- Guides the two opposed jaws of a small gripper and fixes them to its servo.
- Datum: the servo horn's face, z = 0, on its axis. The jaws slide along y and the servo's tail points to +x.
- The servo is 24 mm wide, with its front at z = -3. Each side has plain 4 mm holes at x = 3 and 21, z = -9. Their push rivets take 2.2 mm of material.
- The horn is 17 mm across. A pinion on it works from z = 1 to 5.4.
- Each jaw is of PA12 and 20 mm wide. Its tongues stand out 1.5 mm on both sides at z = 6 to 7.4, and on one side at z = 1.3 to 3.5, which is +x for one jaw and -x for the other.
- Each jaw travels 9.5 mm. A 2 mm screw under it, at y = 14 shut and 23.5 open, must stop it when open.
- Grip: up to 35 N a jaw, 37.5 mm above the horn.
- Five a year; no lubrication.

A channel 20.6 mm wide runs the length of the 53 mm body, with 0.3 mm of play beside each jaw. Two pairs of grooves, 23.6 mm across, hold the tongues. They keep the jaws from tipping under 35 x 0.0375 = 1.3 N·m about the horn's face.

These long undercut grooves decide the process. PA12 sintered in powder needs no supports in them, and nylon on nylon will run dry over these short, slow strokes, though it wears faster than nylon on acetal.

Two slots 2.8 mm wide in the channel's floor take the jaws' screws. Their outer ends, at y = ±24.5, stop the jaws when open. At the shut end 0.2 mm stays free, so the pads meet first. A 17.8 mm opening clears the horn.

The body rests on the servo's front. Two cheeks 2.1 mm thick reach down its sides with 0.1 mm of play, which together make the rivets' 2.2 mm, and are riveted at two holes each.

The part in FreeCAD (millimetres):

```python
"""Gripper guide."""

import FreeCAD as App
import Part
from FreeCAD import Vector

GAP = 0.2  # added to the servo's width, and to the slots' length and width
XL_W = 24
XL_TAIL = 27
XL_FRONT = -3
XL_HORN_D = 17
XL_SIDE_HOLES = [(-3, -9), (-21, -9)]  # y, z in the servo's own axes, where its tail points to -y; x here is -y there
SHORT_WEB = 2.2
RIVET_CLEAR = 4.1
PINION_FLANGE_T = 1
GUIDE_L, GUIDE_W, GUIDE_BACK, GUIDE_FRONT, GUIDE_PLAY = 53, 26, -0.5, 8.9, 0.3
JAW_W = 20
FOOT_Z = (6, 8.5)
TONGUE_W = 1.5
TONGUE_T = 1.4
RACK_TONGUE_T = 2.2
JAW_SCREW_Y = 11.5
JAW_SCREW_D = 2
JAW_OPEN = 12
THICK_PAD, THIN_PAD = (19, 7, 4), (19, 24, 1)
JAW_SHUT = (THICK_PAD[2] + THIN_PAD[2]) / 2

channel = JAW_W + 2 * GUIDE_PLAY
cheek_back = XL_SIDE_HOLES[0][1] - 3.5

guide = Part.makeBox(GUIDE_W, GUIDE_L, GUIDE_FRONT - GUIDE_BACK, Vector(-GUIDE_W / 2, -GUIDE_L / 2, GUIDE_BACK))
guide = guide.makeFillet(1.5, [e for e in guide.Edges if e.BoundBox.ZLength > 1])
guide = guide.makeChamfer(0.8, [e for e in guide.Edges if abs(e.CenterOfMass.z - GUIDE_BACK) < 1e-4])

# cheeks on the servo's sides
half = XL_W / 2 + SHORT_WEB
outline = [(-5, GUIDE_BACK + 1), (XL_TAIL - 2, GUIDE_BACK + 1), (XL_TAIL - 2, cheek_back), (-1, cheek_back), (-5, XL_FRONT)]
points = [Vector(x, -half, z) for x, z in outline]
cheeks = Part.Face(Part.makePolygon(points + points[:1])).extrude(Vector(0, 2 * half, 0))
for y, z in XL_SIDE_HOLES:
    cheeks = cheeks.cut(Part.makeCylinder(RIVET_CLEAR / 2, 2 * half + 2, Vector(-y, -half - 1, z), Vector(0, 1, 0)))
guide = guide.fuse(cheeks).removeSplitter()
guide = guide.cut(Part.makeBox(GUIDE_L, XL_W + GAP, 20, Vector(-GUIDE_L / 2, -(XL_W + GAP) / 2, XL_FRONT - 20)))

# channel, with grooves for the racks' tongues below and the feet's above
for width, z, height in [
    (channel, PINION_FLANGE_T, GUIDE_FRONT),
    (channel + 2 * TONGUE_W, PINION_FLANGE_T, RACK_TONGUE_T + 2 * GUIDE_PLAY),
    (channel + 2 * TONGUE_W, FOOT_Z[0] - GUIDE_PLAY, TONGUE_T + 2 * GUIDE_PLAY),
]:
    guide = guide.cut(Part.makeBox(width, 2 * GUIDE_L, height, Vector(-width / 2, -GUIDE_L, z)))

# the jaws' screws run in these slots, whose outer ends stop them
slot_l = JAW_OPEN - JAW_SHUT + GAP + JAW_SCREW_D
slot_r = (JAW_SCREW_D + 2 * GUIDE_PLAY + GAP) / 2
for side in (1, -1):
    y = side * (JAW_SCREW_Y + (JAW_OPEN + JAW_SHUT - GAP) / 2)
    low, high = y - slot_l / 2 + slot_r, y + slot_l / 2 - slot_r
    a = Vector(slot_r, low, PINION_FLANGE_T)
    b = Vector(slot_r, high, PINION_FLANGE_T)
    c = Vector(-slot_r, high, PINION_FLANGE_T)
    d = Vector(-slot_r, low, PINION_FLANGE_T)
    slot = Part.Wire([
        Part.LineSegment(a, b).toShape(),
        Part.Arc(b, Vector(0, high + slot_r, PINION_FLANGE_T), c).toShape(),
        Part.LineSegment(c, d).toShape(),
        Part.Arc(d, Vector(0, low - slot_r, PINION_FLANGE_T), a).toShape(),
    ])
    guide = guide.cut(Part.Face(slot).extrude(Vector(0, 0, XL_FRONT - PINION_FLANGE_T - GUIDE_PLAY)))

guide = guide.cut(Part.makeCylinder(XL_HORN_D / 2 + 0.4, 10, Vector(0, 0, PINION_FLANGE_T - 10)))

result = guide.removeSplitter()
Part.show(result)
```
